Design the large belt pulley of a plastic granulator. It drives the knife rotor and is also its flywheel, for short cutting peaks. Distances run from its outer face toward the machine.
- Two SPA belts, at 10 and 25, come from a 112 pulley at 1,750 rpm. The rotor needs 490 rpm, with up to 171 N m.
- It sits on a QD bush SK, put in from outside: taper 1 in 16, 71.42 in diameter 3 outside the face, with three M8 screws on an 84.15 circle. The bush ends at 33.
- For work on the knives, a fixed plunger with a 10 pin locks the rotor in any of six positions. It lies 177 from the axis; its tip rests at 41 and advances to 25.
- The guard's back is at 60. Radially there is room to 225.
- Plastic dust, two shifts a day. 200 a year.

The speeds ask for 112 x 1,750/490 = 400 datum diameter. That size also suits a flywheel, so the iron goes into the rim. The rim is 35 wide and reaches in to a radius of 165: about 9 kg, or 0.30 kg m², which stores ½ x 0.30 x 51.3² = 390 J.

Sand-cast iron gives this heavy rim and a thin web in one piece, and is a good surface for belts. The web is 12 thick. Six 70 holes take out 2 kg where it would store little. The hollows have 3° draft from a parting at mid-web.

The 112 hub stands 15 out beyond the rim on the machine's side. It is turned first and held in the chuck, so that grooves and taper are cut in one chucking and run true. It stays 10 clear of the guard. Behind the bush its bore is relieved to 72.

Six holes, 10.5 wide and 12 deep, take the lock pin's 10 mm of engagement in the solid rim, with over 6 of iron around them. The finished pulley is balanced.

CAD program (CadQuery, mm):

```python
"""Rotor pulley."""

from math import radians, tan
import cadquery as cq

PITCH = {4: 0.7, 5: 0.8, 6: 1, 8: 1.25, 10: 1.5, 12: 1.75, 14: 2, 16: 2, 20: 2.5}
TAP_DRILL = {4: 3.3, 5: 4.2, 6: 5, 8: 6.8, 10: 8.5, 12: 10.2, 14: 12, 16: 14, 20: 17.5}
DRILL_POINT = 0.3  # length of a drill's cone, in diameters
ROTOR_LOCK_R, ROTOR_LOCK_ANGLE, ROTOR_LOCK_HOLE, ROTOR_LOCK_DEPTH = 177, 30, 10.5, 12  # six holes in the pulley's rim
BIG_PULLEY = 400
PULLEY_W = 35
GROOVES = (10, 25)
BIG_VEE = 38
PULLEY_EDGE = 0.5
HUB_R, HUB_L, RELIEF_R, RIM_R, WEB_T, WEB_HOLE_D, WEB_HOLE_R, DRAFT = 56, 50, 36, 165, 12, 70, 112, 3
HUB = [(PULLEY_W, HUB_R), (HUB_L - 1, HUB_R), (HUB_L, HUB_R - 1)]
HUB_RELIEF = [(HUB_L, RELIEF_R + 1), (HUB_L - 1, RELIEF_R), (PULLEY_W, RELIEF_R)]
QD_SK = dict(taper=71.42, circle=84.15, screw=8)
QD_GAP = 3
BELT_W = 11
BELT_RISE = 2.75
GROOVE_DEPTH = 11


def turned(points, radius=0):
    """Revolves corners (place along the axis, radius) about X, the axis itself at a radius from the origin."""
    return cq.Workplane("XY", origin=(0, radius, 0)).polyline(points).close().revolve(360, (0, 0, 0), (1, 0, 0))


def qd_taper(qd):
    """The two ends of a QD hub's 1 in 16 taper."""
    return [(x, (qd["taper"] - (QD_GAP + x) / 16) / 2) for x in (PULLEY_EDGE, PULLEY_W)]


def belt_grooves(datum, angle):
    """The corners of two SPA grooves."""
    rim, floor, flank = datum / 2 + BELT_RISE, datum / 2 - GROOVE_DEPTH, tan(radians(angle / 2))
    top, root = BELT_W / 2 + BELT_RISE * flank, BELT_W / 2 - GROOVE_DEPTH * flank
    return [p for x in GROOVES for p in [(x - top, rim), (x - root, floor), (x + root, floor), (x + top, rim)]]


grooves = belt_grooves(BIG_PULLEY, BIG_VEE)
rim, edge, (mouth, end) = grooves[0][1], PULLEY_EDGE, qd_taper(QD_SK)
body = turned([
    mouth, (0, mouth[1] + edge), (0, rim - edge), (edge, rim),
    *grooves,
    (PULLEY_W - edge, rim), (PULLEY_W, rim - edge),
    *HUB, *HUB_RELIEF, end,
])

# The hub's two inner corners
body = (
    body.edges("%CIRCLE")
    .filter(lambda e: abs(e.Center().x - PULLEY_W) < 0.01 and min(abs(e.radius() - HUB_R), abs(e.radius() - RELIEF_R)) < 0.01)
    .fillet(1)
)

# Tapped holes of the QD hub; the core is drilled three pitches deeper
d, depth = QD_SK["screw"], 24
core, floor = TAP_DRILL[d] / 2, depth + 3 * PITCH[d]
thread = turned(
    [(0, 0), (0, d / 2), (depth, d / 2), (depth, core), (floor, core), (floor + DRILL_POINT * TAP_DRILL[d], 0)],
    QD_SK["circle"] / 2,
)
for angle in (30, 150, 270):
    body = body.cut(thread.rotate((0, 0, 0), (1, 0, 0), angle))

# The cast hollows on both sides of the web and its six holes, drafted from the parting in its middle
middle, slope = PULLEY_W / 2, tan(radians(DRAFT))
for way in (-1, 1):
    floor, out = middle + way * WEB_T / 2, middle + way * HUB_L
    lean = slope * abs(out - floor)
    hollow = (
        turned([(out, HUB_R + 5 - lean), (floor, HUB_R + 5), (floor, RIM_R), (out, RIM_R + lean)])
        .faces("<X" if way > 0 else ">X")
        .edges()
        .fillet(5)
    )
    holes = (
        cq.Workplane(cq.Plane((middle, 0, 0), (0, 1, 0), (way, 0, 0)))
        .polarArray(WEB_HOLE_R, 0, 360, 6)
        .circle(WEB_HOLE_D / 2)
        .extrude(WEB_T, taper=-DRAFT)
    )
    body = body.cut(hollow).cut(holes)

# Rotor lock holes
floor = PULLEY_W - ROTOR_LOCK_DEPTH
lock = turned(
    [(PULLEY_W, 0), (PULLEY_W, ROTOR_LOCK_HOLE / 2), (floor, ROTOR_LOCK_HOLE / 2), (floor - DRILL_POINT * ROTOR_LOCK_HOLE, 0)],
    ROTOR_LOCK_R,
)
for angle in range(0, 360, 60):
    body = body.cut(lock.rotate((0, 0, 0), (1, 0, 0), ROTOR_LOCK_ANGLE + angle))

result = body
```
